- It stops a hoist's gearmotor, which rides on the head shaft, from turning with that shaft.
- Datum: the shaft's axis.
- Reducer: a flat face with four M12 threads on a 130 mm square, 24 mm deep. A collar 75 mm in diameter turns in the middle and stands out of the face.
- Fixed point: a lug with an M20 bolt, 296 mm from the axis and level with it. The lug can be set to suit the arm's thickness.
- Two polyurethane bushes sit on that bolt, one from each side. Their bodies are 60 mm in diameter, their flanges 72 mm.
- The gearmotor wobbles slightly with the shaft and must not be held rigidly.
- Torque: 1,200 N m rated; 2,450 N m, either way, when the brake holds fully.
- Weight: the gearmotor has 105 kg. Its motor lies level, on the other side of the shaft from the lug, and the centre of mass is about 230 mm from the axis.
- 4 a year.

The gearmotor's overhanging weight adds about 240 N m to the torque one way. At 296 mm this and the brake's torque become 9.1 kN across the arm's eye. A flat plate, laser-cut from 12 mm S235, carries this in its own plane and needs no bending or welding.

The outline follows the moment. It has a radius of 109.5 mm round the four screws and tapers to 50 mm round the eye. At the nearer pair of screw holes the lever is 231 mm and the moment 2.1 kN m. The plate is 197 mm wide there, and the stress is about 33 MPa.

Strength would allow a thinner plate, but its edge is also the seat of the bushes. At rated torque, with the weight added, the eye presses on them with 4.85 kN over 60 x 12 mm, or 6.7 MPa, and half the thickness would double that.

The eye is 60.5 mm in diameter, a loose fit on the bushes, so the arm floats as the gearmotor wobbles. Almost 20 mm of steel is left round it, which also backs the flanges. The 80 mm centre hole clears the turning collar, and 13.5 mm holes take the M12 screws.

The part in CadQuery (millimetres):

```python
"""Lift torque arm."""

import math
import cadquery as cq

CLEAR = {5: 5.5, 6: 6.6, 8: 9, 10: 11, 12: 13.5, 16: 17.5, 20: 22}  # ISO 273 medium
HOIST_PITCH, HOIST_TEETH = 31.75, 19  # 20B-1
HOIST_R = HOIST_PITCH / 2 / math.sin(math.pi / HOIST_TEETH)
DRIVE_BORE, DRIVE_SCREW, DRIVE_SQUARE = 50, 12, 130
BED_Y = 5515  # carriage's middle, and the lift chains' front run
MAST_Y = 5315
HEAD_Y = BED_Y + HOIST_R
LIFT_ARM_T = 12
ARM_BUSH = (60, 40)
SIDES = (-1, 1)


def square(side):
    return [(a * side / 2, b * side / 2) for a in SIDES for b in SIDES]


reach = HEAD_Y - MAST_Y
hole = ARM_BUSH[0] + 0.5
eye = 50
t = LIFT_ARM_T

boss = 0.75 * DRIVE_SQUARE + DRIVE_SCREW
lean = math.asin((boss - eye) / reach)
ax, ay = boss * math.sin(lean), boss * math.cos(lean)
bx, by = reach + eye * math.sin(lean), eye * math.cos(lean)

arm = (
    cq.Workplane("XY")
    .moveTo(ax, ay)
    .threePointArc((-boss, 0), (ax, -ay))
    .lineTo(bx, -by)
    .threePointArc((reach + eye, 0), (bx, by))
    .close()
    .pushPoints([(0, 0)])
    .circle(0.8 * DRIVE_BORE)
    .pushPoints(square(DRIVE_SQUARE))
    .circle(CLEAR[DRIVE_SCREW] / 2)
    .pushPoints([(reach, 0)])
    .circle(hole / 2)
    .extrude(t)
)

result = arm
```
